Your part holds a drone's camera above its deck, and people will pull on it: allow 40 N upward. Measure from the seat of the deck rail, z up, y forward, with the part's middle at y 0.

Below is a 45° dovetail rail: 26 mm wide up to z 4, widening to 31 mm at z 6.5, crest at z 9 with flat lands from x ±11.5 to ±14.5. The part slides on from aft and meets a stop at y 18. It must lock there and come off again for transport.

Above is the camera's shell, a 35 mm cylinder lying fore and aft with its axis at z 56. A 10 mm square foot, centred at y 0, points down from it and ends 26 mm below the axis. A 2.9 x 13 tapping screw enters it from the left, 22 mm below the axis. The part works under water and in the open, and 20 are needed a year.

A wide shoe that blends into a slim column, with a dovetail below and a saddle above, is awkward to mill and easy to print. I use PA12, built upright.

The shoe is 41 x 36 mm, which leaves 7.2 mm of material on each side of the rail's neck. It narrows in smooth steps to a 24 x 20 mm column, so there is no sharp corner where a sideways knock bends it most.

Two M3 set screws in brass inserts press down on the rail's lands at x ±13. They lift the shoe until its flanks bear under the dovetail, which takes out the play and locks it. The front face meets the stop.

At the top, a 17.5 mm radius saddle cradles the shell, and a 10.4 mm square pocket takes its foot with 0.2 mm a side. The saddle and pocket carry the turning loads, so one cross screw is enough. Its head sits in a counterbore.

The model, in build123d:

```python
"""Mast."""

from build123d import *

UP, DOWN = (Align.CENTER, Align.CENTER, Align.MIN), (Align.CENTER, Align.CENTER, Align.MAX)
SIDES = (1, -1)
M3_CLEAR = 3.4
M3_INSERT = 4
FIT = 0.2
LEAD_IN = 0.4
SEAM_Z = 96
LID_T = 9
DECK_H = 9
BAR_T = 6
BAR_Z = SEAM_Z + LID_T
DECK_Z = BAR_Z + BAR_T
MAST_W = 24
MAST_D = 20
SHOE_W = 41
SHOE_L = 36
SHOE_H = 16
MAST_FOOT = [(9, SHOE_W, SHOE_L, 2), (13, 39, 35, 4), (16, 34, 31, 6), (19, 28, 25, 6), (23, 25, 21, 6), (28, MAST_W, MAST_D, 6)]  # height, width, length, corner
SHOE_SCREWS = [(s * 13, 14) for s in SIDES]
SHELL_D = 35
SHELL_Z = 167
TENON, TENON_END, TENON_SCREW, TENON_SEAT = 10, 26, 22, 8.5


def facing(at, way, x_dir):
    return Plane(at, x_dir=x_dir, z_dir=way).location


def both_halves(half):
    return [*half, *[(-a, b) for a, b in reversed(half)]]


def led_hole(d, depth):
    """Cuts a hole with a lead-in, down from each of the current locations."""
    Cylinder(d / 2, depth, align=DOWN, mode=Mode.SUBTRACT)
    Cone(d / 2, d / 2 + LEAD_IN, LEAD_IN, align=DOWN, mode=Mode.SUBTRACT)


axis = SHELL_Z - DECK_Z
with BuildPart() as mast:
    for z, wide, long, corner in MAST_FOOT:  # the shoe flows into the column
        with BuildSketch(Plane.XY.offset(z)):
            RectangleRounded(wide, long, corner)
    loft()
    extrude(mast.faces().sort_by(Axis.Z)[-1], amount=axis - MAST_FOOT[-1][0] - 13)
    extrude(mast.faces().sort_by(Axis.Z)[0], amount=MAST_FOOT[0][0] - 1)
    with Locations(*[(x, y, SHOE_H) for x, y in SHOE_SCREWS]):
        Cylinder(3.9, SHOE_H - DECK_H, align=DOWN)
    with BuildSketch(Plane.XZ):  # dovetail
        Polygon(*both_halves([(13.3, 0), (13.3, 4.3), (15.8, 6.8), (15.8, DECK_H + 2 * FIT)]), align=None)
    extrude(amount=SHOE_L, both=True, mode=Mode.SUBTRACT)
    with Locations(Pos(0, 0, axis) * Rot(90, 0, 0)):  # saddle
        Cylinder(SHELL_D / 2, SHOE_L, mode=Mode.SUBTRACT)
    with Locations((0, 0, axis - TENON_END - 0.5)):
        Box(TENON + 2 * FIT, TENON + 2 * FIT, TENON_END, align=UP, mode=Mode.SUBTRACT)
    with Locations(facing((-TENON_SEAT, 0, axis - TENON_SCREW), (-1, 0, 0), (0, 1, 0))):
        Cylinder(3.1, 10, align=UP, mode=Mode.SUBTRACT)
        Cylinder(M3_CLEAR / 2, TENON_SEAT, align=DOWN, mode=Mode.SUBTRACT)
    with Locations(*[(x, y, SHOE_H) for x, y in SHOE_SCREWS]):
        Cylinder(3, SHOE_H, align=UP, mode=Mode.SUBTRACT)
        led_hole(M3_INSERT, SHOE_H - DECK_H)

result = mast.part
```
